Two equal plates, one above the other with 18 mm between them, form a beam that swings ±12° about its middle and balances the two rocking sides of a robot. The pivot sleeve has a 14 mm spigot for each plate at the centre, and at 153 mm to either side a link's ball end is pinned between the plates in hardened bushes 14 mm across; at worst both links pull the same way, square to the beam, with 5 kN each. The place is dry, the load reverses with every bump, and the yearly need is 50 plates.

Each plate takes half of each pull, 2.5 kN at 153 mm, so the moment at the pivot is 383 Nm. The plate is 64 mm wide there and 6 mm thick. With the 14 mm hole taken off, the section modulus is 4,050 mm³ and the stress about 95 MPa.

Toward the links the moment falls, so the plate tapers to 28 mm round ends. The stress stays near 95 MPa over the inner part of each arm and drops toward the tips. The bushes bear on the end holes with 2,500 / (14 × 6) = 30 MPa.

6061 would carry this once, but the load reverses at every bump. What counts is then the fatigue strength, in handbooks about 97 MPa for 6061-T6 and 160 MPa for 7075-T6. Against 95 MPa the first leaves nothing for the anodising, which can cost a third; the second still has about 107 MPa, for little more money on so small a piece.

The outline is milled from plate. All three holes are drilled and reamed to 14.02 mm in one jig, which keeps the arms equal, and the plate is anodised with the holes plugged, since a layer of 0.01 mm would take half of their play.

CAD program (FreeCAD, mm):

```python
"""Averaging bar. One plate lies above the links' ball ends, and one below."""

import math
import FreeCAD as App
import Part
from FreeCAD import Vector

FIT = 0.02
HULL_HALF = 260
LEVER_FACE = -122
BALL_W = 14
BAR_T, BAR_GAP, BAR_W, TIP_D = 6, 18, 64, 28  # the plates' thickness, the gap between them, and their width at the pivot and at the tips
PIN_HALF = BAR_GAP / 2 + BAR_T
PIN_BUSH = (10.05, 14, PIN_HALF - BALL_W / 2, 20, 2)
LINK_X = HULL_HALF + LEVER_FACE + PIN_HALF
PIN_HOLE = PIN_BUSH[1] + FIT

BAR_PINS = [(x, 0) for x in (-LINK_X, 0, LINK_X)]


def tapered_arm(hub_d, tip_d, length):
    hub_r, tip_r = hub_d / 2, tip_d / 2
    lean = (hub_r - tip_r) / length
    rise = math.sqrt(1 - lean ** 2)
    hub_x, hub_y = hub_r * lean, hub_r * rise
    tip_x, tip_y = length + tip_r * lean, tip_r * rise
    edges = [
        Part.Arc(Vector(hub_x, hub_y, 0), Vector(0, hub_r, 0), Vector(-hub_x, hub_y, 0)),
        Part.LineSegment(Vector(-hub_x, hub_y, 0), Vector(-tip_x, tip_y, 0)),
        Part.Arc(Vector(-tip_x, tip_y, 0), Vector(-length - tip_r, 0, 0), Vector(-tip_x, -tip_y, 0)),
        Part.LineSegment(Vector(-tip_x, -tip_y, 0), Vector(-hub_x, -hub_y, 0)),
        Part.Arc(Vector(-hub_x, -hub_y, 0), Vector(0, -hub_r, 0), Vector(hub_x, -hub_y, 0)),
        Part.LineSegment(Vector(hub_x, -hub_y, 0), Vector(tip_x, -tip_y, 0)),
        Part.Arc(Vector(tip_x, -tip_y, 0), Vector(length + tip_r, 0, 0), Vector(tip_x, tip_y, 0)),
        Part.LineSegment(Vector(tip_x, tip_y, 0), Vector(hub_x, hub_y, 0)),
    ]
    return Part.Face(Part.Wire([edge.toShape() for edge in edges]))


part = tapered_arm(BAR_W, TIP_D, LINK_X).extrude(Vector(0, 0, BAR_T))
for x, y in BAR_PINS:
    part = part.cut(Part.makeCylinder(PIN_HOLE / 2, BAR_T, Vector(x, y, 0)))

result = part
Part.show(result)
```
